Please draw the top and nose of the front cover on our firefighting robot. It keeps spray and knocks off cable plugs and must be drawn off forward while the water monitor stays standing at y = 40. Datum: the hull's middle, y forward, z from the ground.

The fixed rear deck ends at y = −40, z = 518. Cheek panels, welded on, have their inner faces at x = ±230. A tray 300 wide is welded in from y = 41 to 485; its top is at z = 585 and its flanges reach down to 513. A matching tray, fixed to the rear deck, fills the same width from y = −62 to 39 and stays behind. The tub's front is at y = 560 and its rim's top at z = 318; towing eyes stick out below z = 296. Two lamps at x = ±140 and a camera at x = 0 need M22 panel holes in the nose, at z = 490. 120 a year.

To leave forward past a standing monitor, the top has to be open at the back. So this is one sheet, 460 wide, with a slot that runs in from its rear edge to y = 485. It is 2 mm DC01, laser cut and folded three times; at 120 a year a press tool would not pay.

The slot is 300.2 wide where the tray is welded in. Beside the tray that stays behind it widens to 303, for 1.5 mm of play a side. Strips of about 80 mm remain left and right, and the tray ties them together.

The sheet starts 1.5 mm ahead of the deck and climbs to a flat top at z = 555, within the depth of the tray's flanges. The flat runs 20 mm past the tray, which keeps the weld off the next bend. Then it slopes down to an upright nose at y = 568, clear of the tub. The nose ends level with the rim at z = 318, above the towing eyes. Its three holes are 22.5.

CAD program (OpenSCAD, mm):

```openscad
// Hood.

$fn = 96;

WALL_X = 236;
RIM_Z = 312;
RIM_T = 6;
RIM_TOP = RIM_Z + RIM_T;
SHIM_PACK = 4;
// two covers, parted at the foot of the hood and across the monitor
BODY_X = WALL_X - SHIM_PACK;
SKIN = 2;
SEAM = 1.5;
NOSE_Y = 568;
HOOD_Z = 555;
DECK_Z = 518;
SHOULDER_Y = -545;
HOOD = [
    [SHOULDER_Y, 424], [SHOULDER_Y, 472], [-500, DECK_Z], [-40, DECK_Z],
    [10, HOOD_Z], [505, HOOD_Z], [NOSE_Y, 536], [NOSE_Y, RIM_TOP]
];
COVER_X = 150;
COVER_Y = [-62, 485];
LAMP_X = 140;
LAMP_Z = 490;
PANEL_HOLE = 22.5;  // IEC 60947-5-1 fitting
MONITOR_Y = 40;

INNER_X = BODY_X - SKIN;
HOOD_FOOT = [
    HOOD[3].x + SEAM,
    DECK_Z + SEAM * (HOOD_Z - DECK_Z) / (HOOD[4].x - HOOD[3].x)
];
BEND_STEPS = 16;

// Unit normal to the right of a direction.
function right(v) = [v.y, -v.x] / norm(v);

function normals(path) =
    [for (k = [0 : len(path) - 2]) right(path[k + 1] - path[k])];

// The path moved t to its right.
function inside(path, t) =
    let (n = normals(path), last = len(n) - 1)
    [for (k = [0 : len(path) - 1])
        let (a = n[max(k - 1, 0)], b = n[min(k, last)])
        path[k] + (a + b) * t / (1 + a * b)];

// One face of the sheet, t to the right of the path, with its right-hand bends rounded.
function face(path, t, radius) =
    let (
        n = normals(path),
        ends = inside(path, t),
        centres = inside(path, t + radius),
        last = len(path) - 1
    )
    concat(
        [ends[0]],
        [for (k = [1 : last - 1])
            let (start = atan2(-n[k - 1].y, -n[k - 1].x), turn = acos(n[k - 1] * n[k]))
            for (i = [0 : BEND_STEPS])
                let (angle = start - turn * i / BEND_STEPS)
                centres[k] + radius * [cos(angle), sin(angle)]],
        [ends[last]]
    );

// Section of a bent sheet: its outer face follows the path, and the metal lies to the right of it.
module bent(path, t, radius) {
    outer = face(path, 0, radius + t);
    inner = face(path, t, radius);
    polygon(concat(outer, [for (k = [len(inner) - 1 : -1 : 0]) inner[k]]));
}

module cover_opening(play = 0.1, front = COVER_Y[1] + 0.1) {
    back = COVER_Y[0] - 0.1;
    translate([-(COVER_X + play), back, DECK_Z - 10])
        cube([2 * (COVER_X + play), front - back, HOOD_Z - DECK_Z + 20]);
}

module hood() {
    difference() {
        rotate([90, 0, 90])
            linear_extrude(height = 2 * INNER_X, center = true)
                bent(concat([HOOD_FOOT], [for (k = [4 : len(HOOD) - 1]) HOOD[k]]), SKIN, SKIN);

        cover_opening();
        cover_opening(SEAM, MONITOR_Y + SEAM);

        for (x = [-LAMP_X, LAMP_X, 0])
            translate([x, NOSE_Y, LAMP_Z])
                rotate([-90, 0, 0])
                    cylinder(h = 10, r = PANEL_HOLE / 2, center = true);
    }
}

hood();
```
